The tub is the base of a tracked pool cleaner, 20,000 a year, in chlorinated water. Datum: pool floor under the robot's middle, x rearward, z up, in mm. A side frame has its back at each y = ±124 and bears at y ±131.5, on the floors of sockets 7.5 mm deep, with screws at x/z 106/33, 160/36, 136/110, −100/35, −104/100 and −150/102; the first socket is 8.7 mm wide, the others 9.2. A motor block stands at z 34.7 on screws at (42, ±72) and (154, ±76). The hood's screws enter from below and meet it at (−65, ±151, 176), (10, ±152, 182), (65, ±150, 184), (−124, ±80, 184) and (−185, ±30, 108); through the last four the robot is lifted, with 200 N. Dirty water must rise through a 24 × 150 mm throat at x −77 to a basket whose underside is there at z 81.8. An 89 mm brush turns at x −160, z 42, and tracks run outside y ±139 up to z 132. A 20 mm plug must pass the front wall at y 105. The drive pinions' 14 mm hubs pass the side walls at x 102, z 66. Screws from above hold the brush's support under the roof at (−168, 0) and (−142, 0), a cable clamp at z 99.5 at (−131, 95) and (−131, 115), and the cable's boot socket at z 98.5 at (−180, 95) and (−166, 93). A rubber scraper, 200 mm long and 2.5 mm thick, snaps into the floor at x −50.

One piece has to tie frames, motors and hood together, so I mould it in PP-GF30, which is stiff and stands chlorine, with 3 mm walls. The floor lies 12 mm above the pool and curves up at the rear with a 56 mm radius. At the front it steps up to a roof at z 88, 1.5 mm over the brush, and ledges at z 142 pass over the tracks.

Hollow towers rise to the hood's screws, so a long driver reaches them from below, the six over the tracks only while these are off. Bosses on each side reach 7.5 mm into the frames; a comb of slides in the mould forms them. The inlet narrows from 30 × 190 mm at the floor to the throat, and its neck ends at z 77.7, which leaves 4.1 mm under the basket for a seal. A 22 mm wide window in the front wall passes the plug, with a notch below it for the cable.

The part in FreeCAD (millimetres):

```python
"""Tub."""

import math
import FreeCAD as App
import Part
from FreeCAD import Vector

WALL = 2.5
DRAFT = 0.7
AXLE_X, AXLE_Z = 136, 66
MODULE = 2
RING_TEETH = 48
PINION_TEETH = 14
PINION_HUB_R = 7
GEAR_CENTRES = MODULE * (RING_TEETH - PINION_TEETH) / 2
DRIVE_X = AXLE_X - GEAR_CENTRES
FRAME_Y = 124
FRAME_SCREWS = [(106, 33), (160, 36), (136, 110), (-100, 35), (-104, 100), (-150, 102)]  # x, z; behind the wheels, and the first one's boss locates the frame
FRAME_SEAT = 7.5
SUPPORT_SCREWS = (-168, -142)
BODY_ROWS = [
    (84, 0, -199, 199, 203, 0, 3.9, 3.6),
    (152, 0, -194, 188, 197, 0, 4.6, 4.0),
    (179, 3.5, -192, 176, 165, 0, 3.6, 4.0),
    (220, 8.5, -191, 164, 146, -29, 2.2, 3.3),
]
PARTING = BODY_ROWS[-1][:2]
LID_GAP = 0.8
FLANK_X, FLANK_Y, FLANK_R, FLANK_LEAN = -13, 176, 850, 3.5
HEM_Z = 142
HEM_REAR = 104
HEM_Y = (110, 163)
SHELL_SCREWS = [(-65, 151, 176), (10, 152, 182), (65, 150, 184)]  # x, y, z of the boss ends; between the wheels
COWL_SCREWS = [(-124, 80, 184), (-185, 30, 108)]  # on either side of the brush's drum
CABLE_D = 9.5
BOOT_SCREWS = [(-180, 95), (-166, 93)]
BOOT_SEAT = 98.5
CLAMP_X = -131
CLAMP_Y = 105
CLAMP_Z = 99.5
CABLE_Z = 95.9
CLAMP_SCREWS, PLUG_WINDOW = [(CLAMP_X, CLAMP_Y - 10), (CLAMP_X, CLAMP_Y + 10)], (11, 100.5, 122)  # half width, sill and top; it passes the plug
TUB_WALL, TUB_Y, TUB_DRAFT, TUB_FLOOR, TUB_REAR, TUB_FRONT = 3, 123.8, 0.6, 12, 191.5, -113.3
HOOD_Z, TUB_TURN_R = 88, 56
TUB_PANEL = [(74, 45, 0), (73, 58, 14), (60, 72, 16)]  # y, z and radius of the corners of the field over the skids
WELL_X = -116.2
WELL_Y = 122.7
WELL_T = 3.2
WELL_PLAY = 0.1
WEEP = (131, 67.5)
SKIDS, SKID_W, SKID_PITCH, SKID_Z = 4, 37, 45, TUB_FLOOR - 1
INLET_X, THROAT_Z, MOUTH, THROAT = -77, 55, (30, 190), (24, 150)
NECK_TOP = 77.7
SCRAPER_X = -50
SCRAPER_L = 200
SCRAPER_GRIP = 7
SCRAPER_TABS = (26, 78)
TAB_W = 10
BLOCK_Z = 40
BASE_T = 3
BLOCK_SCREWS = [(42, 72), (154, 76)]
CORD_GAP = 2.3
BASE_Z = BLOCK_Z - CORD_GAP - BASE_T
BASKET = [(-108, 102), (15, 102), (15, 50), (-44, 50)]
BASKET_Z = 50
BASKET_TOP = 200
COVER_RIM = 10.2
SEAT_Z = BASKET_TOP
SIDES = (-1, 1)
UP, DOWN = (0, 0, 1), (0, 0, -1)
XY = App.Placement()
XZ = App.Placement(Vector(0, 0, 0), App.Rotation(Vector(1, 0, 0), 90))
YZ = App.Placement(Vector(0, 0, 0), App.Rotation(Vector(1, 1, 1), 120))


def tan(angle):
    return math.tan(math.radians(angle))


def polar(r, angle):
    return r * math.cos(math.radians(angle)), r * math.sin(math.radians(angle))


def block(x0, x1, y0, y1, z0, z1):
    return Part.makeBox(abs(x1 - x0), abs(y1 - y0), z1 - z0, Vector(min(x0, x1), min(y0, y1), z0))


def peg(at, way, r, length, draft=0.0):
    """A round feature from a point along a way; its radius falls by the draft."""
    if draft:
        return Part.makeCone(r, r - length * tan(draft), length, Vector(*at), Vector(*way))
    return Part.makeCylinder(r, length, Vector(*at), Vector(*way))


def rect(x0, x1, y0, y1):
    return [(x0, y0), (x1, y0), (x1, y1), (x0, y1)]


def both(half):
    """A closed outline from its half at +y."""
    return [*half, *[(p[0], -p[1], *p[2:]) for p in half[::-1] if p[1]]]


def about(half):
    """A closed outline from its half at +x."""
    return [*half, *[(-p[0], *p[1:]) for p in half[::-1]]]


def pairs(spots):
    return [(p[0], side * p[1], *p[2:]) for p in spots for side in (SIDES if p[1] else (1,))]


def outline(points, r=0.0, grow=0.0, z=0.0):
    """A polygon moved outward by grow, with corners of radius r; a point may carry a radius of its own."""
    spots = [Vector(p[0], p[1], z) for p in points]
    hand = math.copysign(1, sum(a.x * b.y - a.y * b.x for a, b in zip(spots, spots[1:] + spots[:1])))
    corners = []
    for k, spot in enumerate(spots):
        a, b = (spot - spots[k - 1]).normalize(), (spots[(k + 1) % len(spots)] - spot).normalize()
        p = spot + Vector(a.y + b.y, -a.x - b.x, 0) * (hand * grow / (1 + a.dot(b)))
        radius = points[k][2] if len(points[k]) > 2 else r
        if radius:
            radius = max(radius + grow * math.copysign(1, hand * a.cross(b).z), 0.5)
        half = math.acos(a.dot(b)) / 2
        run = radius * math.tan(half)
        corners.append((p - a * run, p + (b - a).normalize() * (radius * (1 / math.cos(half) - 1)), p + b * run))
    edges = []
    for k, (start, middle, end) in enumerate(corners):
        if (end - start).Length > 1e-6:
            edges.append(Part.Arc(start, middle, end).toShape())
        edges.append(Part.LineSegment(end, corners[(k + 1) % len(corners)][0]).toShape())
    return Part.Wire(edges)


def prism(points, z0, z1, draft=0.0, r=0.0, grow=0.0, on=XY):
    """An outline at z0 drawn to z1, leaning in by the draft."""
    foot = outline(points, r, grow, z0)
    if draft:
        solid = Part.makeLoft([foot, outline(points, r, grow - abs(z1 - z0) * tan(draft), z1)], True, True)
    else:
        solid = Part.Face(foot).extrude(Vector(0, 0, z1 - z0))
    solid.Placement = on
    return solid


def rib(a, b, t, z0, z1, draft=DRAFT):
    """A wall from a to b, t thick at z0."""
    side = Vector(a[1] - b[1], b[0] - a[0], 0).normalize() * (t / 2)
    return prism([(p[0] + s * side.x, p[1] + s * side.y) for p, s in ((a, 1), (a, -1), (b, -1), (b, 1))], z0, z1, draft)


def loop(points):
    curve = Part.BSplineCurve()
    curve.interpolate(Points=points, PeriodicFlag=True, Parameters=[float(k) for k in range(len(points) + 1)])
    return Part.Wire([curve.toShape()])


def level(plane, x):
    return plane[0] + x * tan(plane[1])


def under(plane, lift=0.0):
    return prism([(-320, -60), (320, -60), (320, level(plane, 320) + lift), (-320, level(plane, -320) + lift)], -320, 320, on=XZ)


def one(shape):
    """The body that a chain of cuts leaves."""
    solids = shape.Solids
    return solids[0] if len(solids) == 1 else Part.makeCompound(solids)


def cut(shape, *tools):
    return one(shape.cut([s for tool in tools for s in tool.Solids]))


def join(shape, *others):
    return one(shape.fuse([s for other in others for s in other.Solids]))


def clip(shape, *bounds):
    for bound in bounds:
        shape = one(shape.common(bound))
    return shape


def pilot(at, way, screw, depth):
    """The cored hole for a thread-forming screw, from its mouth."""
    return peg(at, way, 0.4 * screw + 0.04, depth, 0.55)


def boss(at, way, screw, length, draft=-DRAFT):
    """A tube for a thread-forming screw, from its mouth."""
    return cut(peg(at, way, screw + 0.1, length, draft), pilot(at, way, screw, length))


def row_point(row, angle):
    z, tilt, front, rear, half, widest, full_front, full_rear = row
    c, s = polar(1, angle)
    n, reach = (full_rear, rear - widest) if c > 0 else (full_front, widest - front)
    k = (abs(c) ** n + abs(s) ** n) ** (-1 / n)
    x = widest + reach * k * c
    return Vector(x, half * k * s, level((z, tilt), x))


def skin(rows, inset, sections):
    """The smooth solid that runs from the first row to the last and is drawn toward those between, less an even inset."""
    def weights(t):
        return [math.comb(len(rows) - 1, k) * t**k * (1 - t) ** (len(rows) - 1 - k) for k in range(len(rows))]

    def point(t, angle):
        return sum((row_point(row, angle) * w for row, w in zip(rows, weights(t))), Vector(0, 0, 0))

    def inside(t, angle):
        along = point(t, angle + 1) - point(t, angle - 1)
        normal = along.cross(point(t + 0.01, angle) - point(t - 0.01, angle)).normalize()
        up = Vector(-tan(sum(row[1] * w for row, w in zip(rows, weights(t)))), 0, 1).normalize()
        out = (normal - up * normal.dot(up)).normalize()
        return point(t, angle) - out * (inset / max(out.dot(normal), 0.4))

    rings = [[inside(k / (sections - 1), 180 + 11.25 * i) for i in range(32)] for k in range(sections)]
    return Part.makeLoft([loop(ring) for ring in rings], True, False, False, 8)


def body(inset=0.0, play=0.0):
    """The lower body up to the deck, with its two flat flanks over the tracks; the play comes off its sides only."""
    flanks = [peg((FLANK_X, side * (FLANK_Y - FLANK_R), HEM_Z - 70), UP, FLANK_R + 70 * tan(FLANK_LEAN) - inset - play, 200, FLANK_LEAN) for side in SIDES]
    return clip(skin(BODY_ROWS, inset + play, 7), *flanks, under(PARTING, -LID_GAP - max(inset, 0)))


def below_hem(low):
    return prism(about([(300, -40), (300, HEM_Z), (HEM_Y[1], HEM_Z, 30), (HEM_Y[0], low, 16)]), -300, 300, on=YZ)


def tub_side(z):
    return TUB_Y - (HEM_Z + TUB_WALL - z) * tan(TUB_DRAFT)


def under_sill(drop=0.0):
    return below_hem(HEM_REAR).translated(Vector(0, 0, -drop))


def rear_trim(drop=0.0):
    """What is cut away above the rear sill, on which the shell's hem stands."""
    return cut(prism([(230, 95), (178, 95), (141, 250), (230, 250)], -200, 200, on=XZ), under_sill(drop))


def front_trim():
    """What is cut away above the front edge of the roof over the brush."""
    return prism([(-230, HOOD_Z + TUB_WALL), (-173, HOOD_Z + TUB_WALL), (-163, 170), (-230, 170)], -200, 200, on=XZ)


def tub_form(inset=0.0):
    plan = both([(-194 - 4 * inset, 50, 40), (-191 - 4 * inset, 100, 20), (-185 - 4 * inset, TUB_Y), (TUB_REAR, TUB_Y, 22)])
    turn = (AXLE_X + TUB_TURN_R, TUB_FLOOR, TUB_TURN_R)
    side = [(-230, 160), (-230, HOOD_Z), (TUB_FRONT - 1.3, HOOD_Z, 5), (TUB_FRONT, TUB_FLOOR, 9), turn, (turn[0], 160)]
    swell = prism([(0, 160), (0, SKID_Z), (turn[0] + 1, SKID_Z, TUB_TURN_R - 2), (turn[0] + 1, 160)], -130, 130, grow=-inset, on=XZ)
    skids = [prism(rect(AXLE_X - 10, 200, y - SKID_W / 2, y + SKID_W / 2), 80, 0, 1, grow=-inset) for y in [(k - (SKIDS - 1) / 2) * SKID_PITCH for k in range(SKIDS)]]
    hull = join(prism(side, -130, 130, grow=-inset, on=XZ), *[clip(swell, skid) for skid in skids])
    channel = prism(rect(SCRAPER_X - 1.5, SCRAPER_X + 1.5, -SCRAPER_L / 2 - 0.2, SCRAPER_L / 2 + 0.2), TUB_FLOOR - 1, TUB_FLOOR + SCRAPER_GRIP + 0.8 * inset, DRAFT, grow=0.8 * inset)
    return cut(clip(prism(plan, HEM_Z + TUB_WALL, 0, TUB_DRAFT, grow=-inset), hull), channel, inlet(0.8 * inset))


def inlet(grow=0.0):
    """A funnel and a neck that ends under the basket's flap."""
    ends = [(MOUTH, TUB_FLOOR - 1), (THROAT, THROAT_Z), ([size - 0.6 for size in THROAT], NECK_TOP)]
    return Part.makeLoft([outline(rect(INLET_X - w / 2, INLET_X + w / 2, -l / 2, l / 2), 5, grow, z) for (w, l), z in ends], True, True)


def towers(grow=0.0):
    """Cups from which screws reach the shell and the cowl; their hollows run on below."""
    foot = lambda y: (HEM_Z if abs(y) > TUB_Y else HOOD_Z) - 1.6 * (WALL - grow)
    return [peg((x, y, z - WALL + grow), DOWN, 4.8 + grow, z - WALL + grow - foot(y), -1) for x, y, z in pairs([*SHELL_SCREWS, *COWL_SCREWS])]


def well_front(z):
    return WELL_X - 1.9 + (z - HOOD_Z) * tan(0.55)


def well_walls():
    """They rise to the deck and to the basket's cover, and follow the shell down to the sill."""
    front = rib((WELL_X, -WELL_Y - 0.2), (WELL_X, WELL_Y + 0.2), 2 * (WELL_X - well_front(HOOD_Z)), HOOD_Z, SEAT_Z, 0.55)
    front = clip(front, join(under(PARTING, -LID_GAP - WALL), prism(both(BASKET), 190, SEAT_Z + 1, r=12, grow=COVER_RIM + 0.4)))
    sides = [cut(rib((WELL_X - 1.5, side * WELL_Y), (175, side * WELL_Y), WELL_T, HEM_Z + 2, 240, 0.55), rear_trim()) for side in SIDES]
    tails = [cut(clip(rib((145, side * (WELL_Y - 0.8)), (195, side * (WELL_Y - 0.8)), 2.8, 108, 200, 0.55), rear_trim(2).translated(Vector(-1.5, 0, 0))), under_sill(1.5)) for side in SIDES]
    room = body(WALL, WELL_PLAY)
    return [front, block(WELL_X - 6, WELL_X, -WELL_Y, WELL_Y, HOOD_Z + 0.5, HOOD_Z + TUB_WALL), *[clip(wall, room) for wall in (*sides, *tails)]]


def cable_hole():
    """A window for the plug, and under it a notch in which the cable lies."""
    (half, sill, top), r = PLUG_WINDOW, CABLE_D / 2 + 0.1
    edge = about([(r, CABLE_Z - r, r - 0.1), (r, sill), (half, sill, 2), (half, top, 2)])
    return prism(edge, WELL_X + 2, WELL_X - 3, -0.6, on=YZ).translated(Vector(0, CLAMP_Y, 0))


def over_ledge(top):
    """All above the underside of the ledges over the tracks."""
    return prism(about([(TUB_Y - 1, HEM_Z), (300, HEM_Z + (300 - TUB_Y) * tan(0.6)), (300, top)]), -300, 300, on=YZ)


def frame_bosses(side):
    return [peg((x, side * (FRAME_Y + FRAME_SEAT), z), (0, -side, 0), 4.3, FRAME_Y + FRAME_SEAT - tub_side(z) + 1, -DRAFT) for x, z in FRAME_SCREWS]


def frame_holes(side):
    pilots = [pilot((x, side * (FRAME_Y + FRAME_SEAT), z), (0, -side, 0), 4.2, FRAME_SEAT + 5) for x, z in FRAME_SCREWS]
    return [*pilots, peg((DRIVE_X, side * (FRAME_Y - 5), AXLE_Z), (0, side, 0), PINION_HUB_R + 0.5, 6)]


def make_tub():
    floor, hood, posts = TUB_FLOOR + TUB_WALL, HOOD_Z + TUB_WALL, ((CLAMP_Z, CLAMP_SCREWS), (BOOT_SEAT, BOOT_SCREWS))
    tub = tub_form()
    tub = join(tub, clip(over_ledge(HEM_Z + 20), block(-200, 200, -200, 200, 0, HEM_Z + TUB_WALL), body(WALL + 0.6)))
    tub = join(tub, clip(cut(under_sill(), under_sill(TUB_WALL)), block(170, 210, 0.5 - TUB_Y, TUB_Y - 0.5, 90, 130), body(0.8)))
    tub = cut(tub, tub_form(TUB_WALL), front_trim(), rear_trim())
    tub = cut(tub, clip(prism(about(TUB_PANEL), 180, 200, on=YZ), prism([(TUB_REAR - 1.9, 40), (200, 40), (200, 80), (TUB_REAR - 1.45, 80)], -80, 80, on=XZ)))
    tub = join(tub, *well_walls(), *frame_bosses(-1), *frame_bosses(1))
    tub = cut(tub, *[block(SCRAPER_X - 1.35, SCRAPER_X + 1.35, side * y - TAB_W / 2 - 0.1, side * y + TAB_W / 2 + 0.1, TUB_FLOOR + 5, TUB_FLOOR + 12) for y in SCRAPER_TABS for side in SIDES])
    tub = cut(tub, cable_hole(), *[peg((*at, SKID_Z), UP, 2, TUB_WALL) for at in pairs([WEEP])])
    tub = join(tub, peg((0, 0, TUB_FLOOR), DOWN, 6, TUB_FLOOR - SKID_Z, 20))  # a pad for the sprue
    tub = join(tub, *towers(WALL))
    tub = cut(tub, *towers(), *[peg((x, y, z + 1), DOWN, 2.2, 5) for x, y, z in pairs([*SHELL_SCREWS, *COWL_SCREWS])])
    within = tub_form(1)
    tub = join(tub, *[clip(boss((x, y, BASE_Z), DOWN, 4.2, 22), within) for x, y in pairs(BLOCK_SCREWS)])
    tub = join(tub, *[rib((x0, side * 88), (x1, side * 88), 2.2, floor - 1, BASKET_Z - 0.6, 0.55) for x0, x1 in ((TUB_FRONT + 2, -95), (-40, 8)) for side in SIDES])  # the basket hangs by its cover just over these, which catch it if that is off
    tub = join(tub, *[peg((*at, z), DOWN, 3.6, z - hood, -DRAFT) for z, spots in posts for at in spots])
    tub = cut(tub, *[pilot((*at, z), DOWN, 3.5, z - HOOD_Z) for z, spots in posts for at in spots])
    return cut(tub, *[peg((x, 0, hood), DOWN, 1.9, TUB_WALL) for x in SUPPORT_SCREWS], *frame_holes(-1), *frame_holes(1))


result = make_tub()
Part.show(result)
```
